Please design the mounting plate inside a small outdoor DC distribution box, 20,000 a year. It carries a steel rail with up to 1.5 kg of devices, a terminal block and the wiring, at up to 80 °C, and must not conduct.

Datum: box centre, z = 0 on the plate's back, in mm. It lies on six ribs at x ±63.5, y 0 and ±60; the floor is 7 behind. Two 7.5 mm bosses at (0, ±80) rise to z 1.3 and take its 3.5 mm screws. Four 10 mm bosses at (±67, ±92) rise to z 1.5 and must be cleared. The room is 147 × 197.

The rail lies flat across the front at y 21.5, with 15 × 5.3 slots centred at x -52, -27, -2, 23 and 48. The block's screws are at (-35, -27.5) and (-15, -27.5). All screws are 3.5 × 9.5 tapping; the rail is 1 thick, under 0.8 washers. Wires are held by 2.5 mm ties, at places found during assembly.

The tie points aren't known yet, so the whole plate becomes a grid: 2.6 mm square holes at 5 mm pitch, over 800 of them. Moulding makes them all in one shot, but so many straight cores would grip the plate in the mould. Each hole therefore has 1° of draft: 2.6 mm at the front, which still passes a 2.5 mm tie, and 2.7 mm at the back.

Flame-retardant ABS insulates, but it is too soft for this plate at 80 °C. Devices of 1.5 kg, hung about 40 mm in front, load the plate with 600 N·mm, of which about 400 runs up the grid to the top screw. The 68 mm of plastic left across a row of holes then bears about 4 MPa, and near 80 °C this ABS already yields slowly under 2 MPa, so the rail would sag. The plate is therefore moulded in flame-retardant PA6 with 30% glass, which also insulates. It softens under load only near 200 °C, and 4 MPa is under a tenth of its strength at 80 °C, so it hardly creeps.

The plate is 134 × 183 × 3 mm, with its corners scooped out round the four tall bosses. A screw needs more than 3 mm of plastic. Through the 1 mm rail and its washer nearly 8 mm of a 9.5 mm screw is left, so bosses behind the plate add 6 mm. They end 1 mm above the floor, which also limits how far a push on the rail can bend the plate.

The outer rail slots take the screws. Two 5.1 mm pegs in the slots at x -27 and 23 set the rail straight before the screws are driven. Recesses 1.3 mm deep in the back drop over the box's two screw bosses and locate the plate. The grid stops short of every screw, so that the plastic there stays whole.

The model, in build123d:

```python
"""Grid plate, moulded in flame-retardant PA6 with 30% glass."""

from math import dist
from build123d import *

DRAFT = 0.5
FIXINGS = [(x, y) for x in (-67, 67) for y in (-92, 92)]
PLATE_W = 134
PLATE_H = 183
PLATE_T = 3
PLATE_NOTCH = 14.5
GRID, GRID_HOLE, GRID_COUNT = 5, 2.6, (25, 35)
GRID_BACK = 2.7  # with 1° of draft, the holes widen toward the back
PLATE_SPIGOT = 1.3
PLATE_SCREWS = [(0, 80), (0, -80)]
PILOT = 2.8
RAIL_X = -2
RAIL_Y = 21.5
RAIL_SLOT = (15, 5.3)
RAIL_SCREWS, RAIL_PEGS = ([(RAIL_X + x, RAIL_Y) for x in (-slot, slot)] for slot in (50, 25))
RAIL_PEG_H = 1.5
JUNCTION_AT = (-25, -38)
JUNCTION_EARS = [(-10, 10.5), (10, 10.5)]
CUT = Mode.SUBTRACT


def post(places, d, z0, z1, mode=Mode.ADD, draft=DRAFT, plane=Plane.XY):
    """Round bosses or cored holes that narrow from z0 to z1."""
    with BuildSketch(plane.offset(z0)) as outline:
        with Locations(*places):
            Circle(d / 2)
    return extrude(outline.sketch, z1 - z0, taper=draft, mode=mode)


def bore(places, d, z0, z1, plane=Plane.XY):
    post(places, d, z0, z1, CUT, 0, plane)


def rim(place, width, z):
    """The corners of a grid hole, in the plate's front or back."""
    (x, y), r = place, width / 2
    return [(x - r, y - r, z), (x + r, y - r, z), (x + r, y + r, z), (x - r, y + r, z)]


def pierced(face, rims):
    return Face(face.outer_wire(), [*face.inner_wires(), *[Wire.make_polygon(corners) for corners in rims]])


JUNCTION_SCREWS = [(JUNCTION_AT[0] + x, JUNCTION_AT[1] + y) for x, y in JUNCTION_EARS]

bosses = RAIL_SCREWS + JUNCTION_SCREWS
grid = [tuple(place.position)[:2] for place in GridLocations(GRID, GRID, *GRID_COUNT)]
grid = [p for p in grid if all(dist(p, q) > 6 for q in bosses + PLATE_SCREWS) and all(dist(p, q) > PLATE_NOTCH + 3 for q in FIXINGS)]
with BuildPart() as plate:
    with BuildSketch() as outline:
        Rectangle(PLATE_W, PLATE_H)
        with Locations(*FIXINGS):
            Circle(PLATE_NOTCH, mode=CUT)
        fillet(outline.vertices(), 2)
    extrude(outline.sketch, PLATE_T, dir=(0, 0, 1))
    post(bosses, 7.5, 0, -6)
    bore(bosses, PILOT, PLATE_T, -6)
    bore(PLATE_SCREWS, 4.2, 0, PLATE_T)
    bore(PLATE_SCREWS, 8.2, 0, PLATE_SPIGOT)
    # The grid is sewn together from its faces, as cutting so many drafted holes is slow
    *sides, back, front = plate.faces().sort_by(SortBy.AREA)
    front_rims = [rim(p, GRID_HOLE, PLATE_T) for p in grid]
    back_rims = [rim(p, GRID_BACK, 0) for p in grid]
    walls = [Face(Wire.make_polygon([a[i - 1], a[i], b[i], b[i - 1]])) for a, b in zip(front_rims, back_rims) for i in range(4)]
    add(Solid(Shell([pierced(front, front_rims), pierced(back, back_rims), *sides, *walls])), mode=Mode.REPLACE)
    post(RAIL_PEGS, RAIL_SLOT[1] - 0.2, PLATE_T, PLATE_T + RAIL_PEG_H, draft=3)  # they set the rail straight

result = plate.part
```
